At the working end of a twin-piston rotary actuator, this part closes two 21 mm bores, brings in the air and holds the end stops. Across from the centre and up from the base, the bores lie at ±17.8, 18.5, air passages to the far end at ±27.5, 31.5, the body's M5 threads at ±27.5, 5.7 and ±12, 34.3, the M10 x 1 shock absorbers at ±14.5, 18.5, and the grooves for round 4 mm switches at ±32.5, 11.5 and 25.5; the body is 70 x 40 mm, and its base and top are mounting faces that must stay free. Two R 1/8 elbows enter by 5.4 mm, each feeding the bore and passage on its side, with a plugged M5 outlet beside it; a piston at 0.6 MPa, with the other's push added through the pinion, puts 416 N on one absorber, its 18.1 mm nose ending level with the body, and 12,000 are needed a year.

With this many hollows and 12,000 a year, the cover is die-cast in A380, then faced, drilled, tapped and plated. It is 12 mm thick, which gives each absorber 10.5 mm of thread. Pockets 7 mm deep keep the casting's walls even.

The cover is 39.2 mm high, 0.4 back from each mounting face. A recess of 19.6 mm, 1.5 deep, before each bore lets air reach a piston at its stop and lets its nose overrun slightly, so that the absorber stops it and not the cover.

Each port sits almost over its passage. A 1.2 mm orifice leads down to it, and a shallow channel feeds the bore beside it. The port's floor keeps 1.5 mm above that channel. One groove, 1.15 mm deep, takes a gasket round both bores and passages. Notches 4.8 mm wide let the switches through.

The part in build123d (millimetres):

```python
"""Front cover: x across from the centre, y up from the base, z away from the body.
In the names of places, Y is across and Z is up, as on the body."""

import math
from build123d import *

WIDTH = 70
HEIGHT = 40
EDGE = 0.5  # edges below this height, at the body, stay sharp; also the height of the spot-facing cut
BORE_Y = 17.8
BORE_Z = 18.5
PASSAGE_Y = 27.5
PASSAGE_Z = 31.5
GROOVE_Y = 32.5
GROOVE_ZS = (11.5, 25.5)
COVER_T, COVER_EDGE, COVER_DRAFT, CORE_DRAFT = 12, 0.4, 1, 3
COVER_BACK = 0.4  # from the body's base and top, which are mounting faces: a cover floats 0.15 on its screws
COVER_H = HEIGHT - 2 * COVER_BACK
NOTCH_W = 4.8  # lets a switch through to its groove wherever the cover sits
COVER_HOLE_D = 5.3  # ISO 273 fine
SCREW_INSET, LOW_SCREW_Y, HIGH_SCREW_Y = 5.7, 27.5, 12
HEAD_SEAT_D, HEAD_SEAT, HEAD_SEAT_EDGE = 9, 5.5, 0.3
ABSORBER_Y = 14.5
PORT_Y, PORT_Z = 25, 32
PORT_D, PORT_PITCH, PORT_DRILL, PORT_THREAD_DEPTH, PORT_DEPTH = 9.73, 0.907, 8.6, 6.5, 9.3
PORT_ORIFICE = 1.2  # passes three times the air of the fastest rated swing
SIDE_PORT, SIDE_PORT_BACK, SIDE_PORT_Z, SIDE_PORT_THREAD, SIDE_PORT_DEPTH = 5, 6.5, 33.5, 3.8, 7.5  # M5, into the face port, behind the five turns that seal it
CHAMBER_D, CHAMBER_DEPTH = 19.6, 1.5  # lets the air reach a piston at the end of its stroke
FEED_W, FEED_DEPTH = 3, 1.2  # from a port to its front chamber
FRONT_CORED = 7
CRESCENT_R, CRESCENT_W = 8.4, 2.8
CRESCENT_ARCS = [(-110, 35), (90, 110)]  # from and to, counted from the outer side: the metal round the port stays whole
POCKET_R, CAST_FILLET = 1.2, 0.5
WEB_POCKETS = [  # right halves of the pockets below, between and above the front cover's rings
    [(22, 2.1), (22, 4.9), (13.5, 4.9), (9.3, 7.6)], [(6.2, 11.4), (3.4, BORE_Z), (6.2, 25.6)], [(7.8, 29.4), (4.2, 37.8)]]
BEAD_GROOVE_W = 1.6
BEAD_GROOVE = 1.15
GASKET_R = 11.7
EAR_R = 3.4
GASKET_BAR = 9
ABSORBER_D = 10
SPOT_FACE = 0.2  # takes the draft off under a plug's gasket
COARSE = {3: 0.5, 5: 0.8, 6: 1, 8: 1.25, 10: 1.5}  # ISO 261
TAP_LEAD = 1.5  # pitches that a bottoming tap goes past the full thread; all thread depths above are of full thread
MOUTH = 0.2  # chamfer at the mouth of a tapped or reamed hole


def tap_depth(d, depth):
    return depth + TAP_LEAD * COARSE[d]


def both_sides(*points):
    return [(side * x, y) for x, y in points for side in (1, -1)]


BORES = both_sides((BORE_Y, BORE_Z))
PASSAGES = both_sides((PASSAGE_Y, PASSAGE_Z))
GROOVES = both_sides(*((GROOVE_Y, z) for z in GROOVE_ZS))
COVER_SCREWS = both_sides((LOW_SCREW_Y, SCREW_INSET), (HIGH_SCREW_Y, HEIGHT - SCREW_INSET))
ABSORBERS = both_sides((ABSORBER_Y, BORE_Z))
PORTS = both_sides((PORT_Y, PORT_Z))
PORT_TAP_DEPTH = PORT_THREAD_DEPTH + TAP_LEAD * PORT_PITCH
UP = (Align.CENTER, Align.CENTER, Align.MIN)
DOWN = (Align.CENTER, Align.CENTER, Align.MAX)


def top_side(z):
    return Plane.XY.offset(z)


def under_side(z):
    """The plane at that height, facing down; its y runs the other way."""
    return Plane((0, 0, z), x_dir=(1, 0, 0), z_dir=(0, 0, -1))


def hole(d, depth, mouth=0.0):
    """Sinks a flat-bottomed hole at the current locations."""
    Cylinder(d / 2, depth, align=DOWN, mode=Mode.SUBTRACT)
    if mouth:
        Cone(d / 2, d / 2 + mouth, mouth, align=DOWN, mode=Mode.SUBTRACT)


def run(a, b, width, mode=Mode.ADD):
    """Draws a round-ended strip from a to b."""
    with Locations(((a[0] + b[0]) / 2, (a[1] + b[1]) / 2)):
        SlotCenterToCenter(math.dist(a, b), width, rotation=math.degrees(math.atan2(b[1] - a[1], b[0] - a[0])), mode=mode)


def drafted(outlines, z, depth, angle, floor_radius=0.0):
    """Each outline drawn from height z through depth, narrowing by the draft angle: the steel of a die."""
    solids = []
    for face in outlines.faces():
        solid = Solid.extrude(Pos(0, 0, z) * face, (0, 0, depth))
        solid = solid.draft(solid.faces().filter_by(Axis.Z, reverse=True), top_side(z) if depth > 0 else under_side(z), angle)
        floor = solid.faces().sort_by(Axis.Z)[-1 if depth > 0 else 0]
        solids.append(solid.fillet(floor_radius, floor.edges()) if floor_radius else solid)
    return solids


def gasket_band(width, closed):
    """Two rings, each with an ear round its air passage, tied by two bars. A closed ring shuts its ear off from the bore."""
    with BuildSketch() as band:
        with Locations((0, BORE_Z - GASKET_BAR), (0, BORE_Z + GASKET_BAR)):
            Rectangle(2 * BORE_Y, width)
        for grow, mode in ((width, Mode.ADD), (-width, Mode.SUBTRACT)):
            for bore, passage in zip(BORES, PASSAGES):
                run(bore, passage, 2 * EAR_R + grow, mode)
            with Locations(BORES):
                if closed and mode == Mode.SUBTRACT:
                    Circle(GASKET_R + width / 2)
                Circle(GASKET_R + grow / 2, mode=mode)
    return band.sketch


def switch_notches(width):
    with BuildSketch() as notches:
        for x, y in GROOVES:
            run((x, y), (math.copysign(WIDTH / 2 + width, x), y), width)
    return notches.sketch


def cover_blank():
    """The drafted slab, with the notches for the switches running through it."""
    with BuildPart() as blank:
        with BuildSketch():
            with Locations((0, HEIGHT / 2)):
                Rectangle(WIDTH, COVER_H)
        extrude(amount=COVER_T, taper=COVER_DRAFT)
        chamfer(blank.edges().filter_by(lambda edge: edge.center().Z > EDGE), COVER_EDGE)
        notches = switch_notches(NOTCH_W + 2 * COVER_T * math.tan(math.radians(COVER_DRAFT)))
        add(drafted(notches, COVER_T, -COVER_T, COVER_DRAFT), mode=Mode.SUBTRACT)
    return blank.part


def chamber_hollows(closed):
    """The gasket's groove and the shallow room before each bore."""
    with BuildPart() as hollows:
        extrude(gasket_band(BEAD_GROOVE_W, closed), amount=BEAD_GROOVE)
        with Locations(BORES):
            Cone(CHAMBER_D / 2, CHAMBER_D / 2 - 0.15, CHAMBER_DEPTH, align=UP)
    return hollows.part


def front_cover_hollows():
    with BuildSketch() as feeds:
        for (x, y), passage in zip(BORES, PASSAGES):
            share = CRESCENT_R / math.dist((x, y), passage)
            run((x + share * (passage[0] - x), y + share * (passage[1] - y)), passage, FEED_W)
    with BuildSketch() as cored:
        for half in WEB_POCKETS:
            Polygon(*half, *((-x, y) for x, y in reversed(half)), align=None)
        fillet(cored.vertices(), POCKET_R)
        for start, end in CRESCENT_ARCS:
            for bore, first in zip(BORES, (start, 180 - end)):
                with BuildLine(mode=Mode.PRIVATE) as arc:
                    CenterArc(bore, CRESCENT_R, first, end - start)
                SlotArc(arc.edge(), CRESCENT_W)
    with BuildPart() as hollows:
        add(drafted(cored.sketch, 0, FRONT_CORED, CORE_DRAFT, CAST_FILLET))
        add(drafted(feeds.sketch, 0, FEED_DEPTH, 2 * CORE_DRAFT, CAST_FILLET / 2))
        add(chamber_hollows(closed=False))
    return hollows.part


def side_port(side):
    """The spot face of a side port, on a plane that faces outwards."""
    return Plane((side * (WIDTH / 2 - SPOT_FACE), SIDE_PORT_Z, COVER_T - SIDE_PORT_BACK), z_dir=(side, 0, 0))


with BuildPart() as cover:
    add(cover_blank())
    add(front_cover_hollows(), mode=Mode.SUBTRACT)
    with Locations(top_side(COVER_T)):
        with Locations(COVER_SCREWS):
            hole(HEAD_SEAT_D, HEAD_SEAT, HEAD_SEAT_EDGE)
            hole(COVER_HOLE_D, COVER_T)
        with Locations(ABSORBERS):
            hole(ABSORBER_D, COVER_T, MOUTH)
        with Locations(PORTS):
            hole(PORT_D, PORT_TAP_DEPTH, MOUTH)
            hole(PORT_DRILL, PORT_DEPTH)
        with Locations(PASSAGES):
            hole(PORT_ORIFICE, COVER_T)
    with Locations(side_port(1), side_port(-1)):
        Cylinder(HEAD_SEAT_D / 2, EDGE, align=UP, mode=Mode.SUBTRACT)
        hole(SIDE_PORT, tap_depth(SIDE_PORT, SIDE_PORT_THREAD))
        hole(SIDE_PORT - COARSE[SIDE_PORT], SIDE_PORT_DEPTH)

result = cover.part
```
